- Holds the moving end of an energy chain behind a robot carriage.
- Datum: the rear edge of the carriage's flat steel deck, on the chain end's middle. The deck has two M6 threads 12 mm in from that edge, 35 mm to either side. An enclosure stands 25 mm in from the edge.
- The chain end's foot is 40 mm along the track by 100 mm across, centred 58 mm behind the edge and about level with the deck's top. It has two 5.5 mm holes, 42 mm to either side of its middle across the track.
- The chain runs along the track. Its free run weighs about 60 N and can twist the bracket with 40 N m.
- 150 a year, in a dusty shop.

Both neighbours lie flat and level, so a flat plate does it without a bend. I use 6.35 mm S235, laser-cut and powder-coated, 96 by 134 mm.

The twist is easily borne. Between deck and chain the plate bears 3 x 40,000 / (96 x 6.35²) = 31 MPa. The two deck screws, 70 mm apart, take it as a pair of 570 N. The M5 threads set the thickness. It gives them more than one diameter of depth, so the chain end is screwed straight into the plate and no nut has to be held underneath.

The inner edge stops 22 mm in from the deck's edge, 3 mm short of the enclosure. The outer edge runs 4 mm past the chain's foot, so the foot is carried over its whole length.

The model, in CadQuery:

```python
"""Chain bracket. x runs along the track from the chain end's middle, y to the rear, with the deck's rear edge at y = 240, and z up from the deck's top."""

import cadquery as cq

PLATE_6 = 6.35
CLEARANCE = {3: 3.4, 4: 4.5, 5: 5.5, 6: 6.6, 8: 9, 10: 11, 12: 13.5, 16: 17.5, 24: 26}

DECK_Y = 240
CHAIN_Y = 298
CHAIN_BRACKET_SCREWS = [(-35, DECK_Y - 12), (35, DECK_Y - 12)]
CHAIN_END_SCREWS = [(0, CHAIN_Y - 42), (0, CHAIN_Y + 42)]

low, high = DECK_Y - 22, CHAIN_Y + 54

result = (
    cq.Workplane("XY")
    .center(0, (low + high) / 2)
    .rect(2 * 48, high - low)
    .extrude(PLATE_6)
    .edges("|Z")
    .fillet(6)
    .faces(">Z")
    .workplane(origin=(0, 0, PLATE_6))
    .pushPoints(CHAIN_BRACKET_SCREWS)
    .hole(CLEARANCE[6])
    .faces(">Z")
    .workplane(origin=(0, 0, PLATE_6))
    .pushPoints(CHAIN_END_SCREWS)
    .hole(5)
)
```
